A camera looks straight up, and your mirror must show it the whole soccer field around the robot, from near the floor to a little above the horizon, without bending the perspective.

Take the mirror's lowest point as datum. The camera's viewpoint is on the axis, 110 mm below. The mirror hangs in a clear tube of 46 mm bore, against a flat cap with a centring pilot of 11.94 x 2 mm. An M3 screw comes down through the cap and the mirror into a 6 mm rod, which needs a square seat at the mirror's lowest point. The screw allows a mirror height of up to 15 mm.

It carries only its own weight, indoors. Six a year; our machines follow only straight lines and arcs.

Of convex mirrors, only a hyperbolic one with one focus at the camera's viewpoint keeps a single perspective. Half axes of 50.5 and 31.5 mm put the foci 59.5 mm from the centre, so the far one lies 50.5 + 59.5 = 110 mm below the tip, as asked.

The mirror is 44 mm across, with 1 mm of air in the tube. At its rim the view reaches about 5° above the horizon.

It is turned from aluminium with a fine feed and polished, so no coating is needed. As the machines follow only lines and arcs, the curve is split into three arcs. Their joints, at 9.3 and 15.7 mm radius, need care in polishing.

A 6 mm flat at the tip seats the rod. On top, a 12 mm recess, 2.5 mm deep, takes the cap's pilot. A 3.4 mm hole lets the screw clamp cap, mirror and rod together. The height is 14 mm.

The part in build123d (millimetres):

```python
"""Mirror. A hyperboloid, turned as three arcs; the needle sits on a flat at its apex."""

import math
from build123d import *

CLEAR = {2: 2.4, 3: 3.4, 4: 4.5, 5: 5.5, 6: 6.6, 8: 9}
MIRROR_PILOT = 12
MIRROR_PILOT_L = 2
MIRROR_D, MIRROR_H, MIRROR_A, MIRROR_B = 44, 14, 50.5, 31.5  # half axes of the hyperbola
NEEDLE_D = 6
DOWN = (Align.CENTER, Align.CENTER, Align.MAX)


def drilled(diameter, depth, places):
    with Locations(*places):
        Cylinder(diameter / 2, depth, align=DOWN, mode=Mode.SUBTRACT)


def mirror_sag(r):
    return MIRROR_A * (math.hypot(1, r / MIRROR_B) - 1)


flat = NEEDLE_D / 2
radii = [flat + (MIRROR_D / 2 - flat) * k / 6 for k in range(7)]
curve = [(r, mirror_sag(r) - mirror_sag(flat)) for r in radii]
with BuildPart() as mirror_:
    with BuildSketch(Plane.XZ):
        with BuildLine():
            for k in (0, 2, 4):
                ThreePointArc(*curve[k:k + 3])
            Polyline(curve[-1], (MIRROR_D / 2, MIRROR_H), (CLEAR[3] / 2, MIRROR_H), (CLEAR[3] / 2, 0), curve[0])
        make_face()
    revolve(axis=Axis.Z)
    drilled(MIRROR_PILOT, MIRROR_PILOT_L + 0.5, [(0, 0, MIRROR_H)])

result = mirror_.part
```
